- Holds the forward camera of a small rover, hanging under the front edge of a plate where it can be knocked.
- Camera: 24 x 24 mm, 14 deep, 10 g, with an M2 thread in the middle of each side. It looks forward, about 20° down, and its tilt is set by hand and then locked.
- Mounting: the plate's flat underside, with one M3 thread above it. The screw comes from below; its head is 5.7 mm wide and 1.65 high.
- Room: 72 mm across, centred on the screw. A wall stands 21 mm behind it.
- Indoors, in fine sand.
- Quantity: one a year.

A camera with a thread in each side wants a fork. I cut a strip from 2 mm 5052, bend it to a U and anodise it black. The sheet is 2 mm because the place is exposed, and a bent leg would spoil the aim.

The legs stand 24 mm apart inside, so the two M2 screws clamp the camera by friction at any tilt. They are 11 mm wide with round ends.

The pivot's distance from the plate decides whether the camera can swing. Its corner sweeps √(7² + 12²) = 13.9 mm. The screw's head ends 2 + 1.65 = 3.65 mm from the plate. With the pivot at 18 mm, the corner passes the head by 0.5 mm, so the tilt is free and the fork stays short.

One 3.4 mm hole in the foot is enough for 10 g, and lets the bracket be turned sideways before the screw is tightened.

The part in FreeCAD (millimetres):

```python
"""Camera bracket, drawn upside down: the plate's underside is z = 0, and the legs, which hang in use, point up."""

import FreeCAD as App
import Part
from FreeCAD import Vector

SHEET = 2  # thickness of the aluminium
CLEAR = {2: 2.2, 3: 3.4, 4: 4.5, 5: 5.5}  # clearance holes
CAMERA_SIZES = {"Camera": (24, 14), "Small camera": (18, 12)}  # across, and deep
FORK_W = 11
FORKS = {  # its camera, the pivot's height, and the sheet: thin only where it is sheltered from knocks
    "Camera stand": ("Camera", 22, SHEET), "Camera bracket": ("Camera", 18, SHEET), "Small bracket": ("Small camera", 14, 1)}


def bend(block, z, radius):
    """Round the block's two edges along y at height z."""
    edges = [e for e in block.Edges
             if abs(e.CenterOfMass.z - z) < 0.01 and abs(e.CenterOfMass.x) > 1]
    return block.makeFillet(radius, edges)


EAST = Vector(1, 0, 0)
name = "Camera bracket"

kind, pivot, sheet = FORKS[name]
leg = (CAMERA_SIZES[kind][0] + sheet) / 2
outer = leg + sheet / 2
inner = leg - sheet / 2

# round ends
low_left = Vector(-outer, -FORK_W / 2, 0)
low_right = Vector(-outer, FORK_W / 2, 0)
high_right = Vector(-outer, FORK_W / 2, pivot)
high_left = Vector(-outer, -FORK_W / 2, pivot)
side = Part.Wire([
    Part.LineSegment(low_left, low_right).toShape(),
    Part.LineSegment(low_right, high_right).toShape(),
    Part.Arc(high_right, Vector(-outer, 0, pivot + FORK_W / 2), high_left).toShape(),
    Part.LineSegment(high_left, low_left).toShape(),
])
fork = bend(Part.Face(side).extrude(EAST * (2 * outer)), 0, 2 * sheet)

# space between the legs
gap = Part.makeBox(2 * inner, 2 * FORK_W, pivot + FORK_W, Vector(-inner, -FORK_W, sheet))
fork = fork.cut(bend(gap, sheet, sheet))

fork = fork.cut(Part.makeCylinder(CLEAR[2] / 2, 4 * leg, Vector(-2 * leg, 0, pivot), EAST))
fork = fork.cut(Part.makeCylinder(CLEAR[3] / 2, 3 * sheet, Vector(0, 0, -sheet)))

result = fork
Part.show(result)
```
